This upright part ties together everything that carries one track of a mower whose tracks move out and whose hull rises. Datum: x from its middle, z from the floor.

- Inner side: two 76.2 mm square slide tubes at x −156 and 52, z 229.
- Outer side: two upright guides, 76.2 mm in diameter, at x ±145, z 180 to 350.
- A width cylinder (35.3 kN) comes from the inner side at x 75, z 322. Its eye, 40 mm along x and 25 mm high, is pinned 30 mm outside the part.
- A height cylinder pushes up with 22.6 kN on lugs on the outer side: pin at x 0, z 551, 30 mm out; lugs reach down to z 526.
- Track load: up to 14.6 kN upward, 276 mm outboard.
- Neighbours stand at x ±203.
- Mud and shocks; 100 a year.

The track load makes 14.6 × 0.276 = 4.0 kNm, which must pass from the guides to the tubes. The guide at x 145 stands 93 mm from its tube, so its half twists the plate between them.

With 12.7 mm of S355 and about 290 mm of height beside the window, the shear is 3 × 2.0 × 10⁶/(290 × 12.7²) = 130 MPa, under the 205 or so at which S355 yields in shear. The 9.53 mm stock plate would see 230.

The plate is 396 mm wide where the guides sit and tapers to 90 mm at z 577, behind the height cylinder's lugs. At their lower end it is 160 mm wide; the offset push bends it to about 190 MPa.

A 44 × 26 mm window passes the width cylinder's eye. The plate is laser cut and welded flat to tubes and guides, whose bores are finished afterwards.

The model, in build123d:

```python
"""Carriage plate. Drawn lying flat: y is the height above the floor, and z runs outward from the inner face."""

import math
from build123d import *

def both(points):
    """A half outline and its mirror image about x = 0."""
    return [*points, *((-p[0], *p[1:]) for p in reversed(points) if p[0])]


T13 = 12.7
T19 = 19.05
CYLINDERS = {"width": (240, 453), "height": (150, 350), "lift": (225, 410), "shift": (400, 630)}
LUG_GAP = 26
LUG_REACH = 30
CUT = Mode.SUBTRACT
WIDTH_CYL_X, WIDTH_CYL_Z = 75, 322  # the window's middle, on the width cylinder's axis
GUIDE_Z = 180
GUIDE_L = 170
FOOT_Z = 152
HEIGHT_CYL_TOP = FOOT_Z + T19 + LUG_REACH + CYLINDERS["height"][1]


def outline(corners):
    """A face through corners (x, y), or (x, y, radius) where they are rounded."""
    points, stops, edges = [Vector(*c[:2]) for c in corners], [], []
    for k, p in enumerate(points):
        back, on = (points[k - 1] - p).normalized(), (points[(k + 1) % len(points)] - p).normalized()
        radius, half = corners[k][2] if len(corners[k]) > 2 else 0, math.radians(back.get_angle(on)) / 2
        reach = radius / math.tan(half)
        stops.append((p + back * reach, p + (back + on).normalized() * (radius / math.sin(half) - radius) if radius else None, p + on * reach))
    for (start, middle, end), following in zip(stops, stops[1:] + stops[:1]):
        if middle is not None:
            edges.append(Edge.make_three_point_arc(start, middle, end))
        if (following[0] - end).length > 1e-6:
            edges.append(Edge.make_line(end, following[0]))
    face = Face(Wire(edges))
    return face if face.normal_at().Z > 0 else -face


def windows(width, height, radius, points):
    with Locations(*points):
        RectangleRounded(width, height, radius, mode=CUT)


with BuildPart() as plate:
    with BuildSketch():
        add(outline(both([(198, GUIDE_Z, 8), (198, GUIDE_Z + GUIDE_L + 5, 15), (45, HEIGHT_CYL_TOP + 26, 15)])))
        windows(44, LUG_GAP, 1, [(WIDTH_CYL_X, WIDTH_CYL_Z)])
    extrude(amount=T13)

result = plate.part
```
